We need the straight link between the shoulder and elbow joints of a robot arm, 500 a year. At each end it takes an aluminium sleeve, 96.2 mm in diameter and 25 mm long, which will be bonded in. The sleeves' shoulders are 104.5 mm across and stand 260 mm apart; the link fills that distance and may not stand out beyond them. Measured from each shoulder, a 4 mm dowel sits 12.5 mm along, both on the same side, and sets the angle between the joints. Three 2.6 mm wires run loosely through the middle. In a collision the link sees 180 N m, as bending or as twist. Picking up the payload adds a mean bending moment of 40 N m, which may tilt one end by no more than 0.0002 rad against the other. Coolant mist is about. Keep it light.

Stiffness and low weight both call for a thin wall at the largest diameter, so this is a round 6061-T6 tube of 102 mm, just inside the shoulders. It is sawn to 260 mm and only its ends are turned.

With a 3 mm wall the second moment of area is 1.14 million mm⁴. The tilt is 40,000 × 260/(69,000 × 1.14 million) = 0.00013 rad.

Each end is bored to 96.4 mm for 26 mm. That leaves 0.1 mm a side for adhesive and 1 mm of room beyond the sleeve. The wall there is still 2.8 mm, and 180 N m gives about 9 MPa of nominal bending stress. The bond carries 180 N m of twist at 0.5 MPa over the sleeve's 7,560 mm².

The dowel holes are reamed to 4.02 mm through one wall, in one line, so they set the angle while the adhesive cures. Chamfers inside the mouths help the sleeves in.

The model, in CadQuery:

```python
"""Upper arm tube."""

import cadquery as cq

UPPER_ARM = 425
BREAK = 0.3  # broken edge
LEAD_IN = 0.5
TUBE_DOWEL_PLAY = 0.02
SLEEVE = 25
TUBE_DOWEL = (4, 6)

port = 70  # the side port's face
tube_d = 102
collar = 12.5  # from the port's face to the tube
tube_wall = 3

tube_seat = tube_d - 2 * tube_wall + 0.4
tube_length = UPPER_ARM - 2 * port - 2 * collar

tube = (
    cq.Workplane("XY")
    .circle(tube_d / 2)
    .extrude(tube_length)
    .edges("%CIRCLE")
    .chamfer(BREAK)
    .faces(">Z")
    .workplane()
    .hole(tube_d - 2 * tube_wall)
)

# sleeve seats
for end in ("<Z", ">Z"):
    tube = tube.faces(end).workplane().circle(tube_seat / 2).cutBlind(-(SLEEVE + 1))
tube = tube.faces("<Z or >Z").edges(cq.selectors.RadiusNthSelector(0)).chamfer(LEAD_IN)

# dowel holes: both lie in one line, on the far side
tube_holes = (
    cq.Workplane("YZ")
    .pushPoints([(0, SLEEVE / 2), (0, tube_length - SLEEVE / 2)])
    .circle((TUBE_DOWEL[0] + TUBE_DOWEL_PLAY) / 2)
    .extrude(-tube_d)
)

result = tube.cut(tube_holes)
```
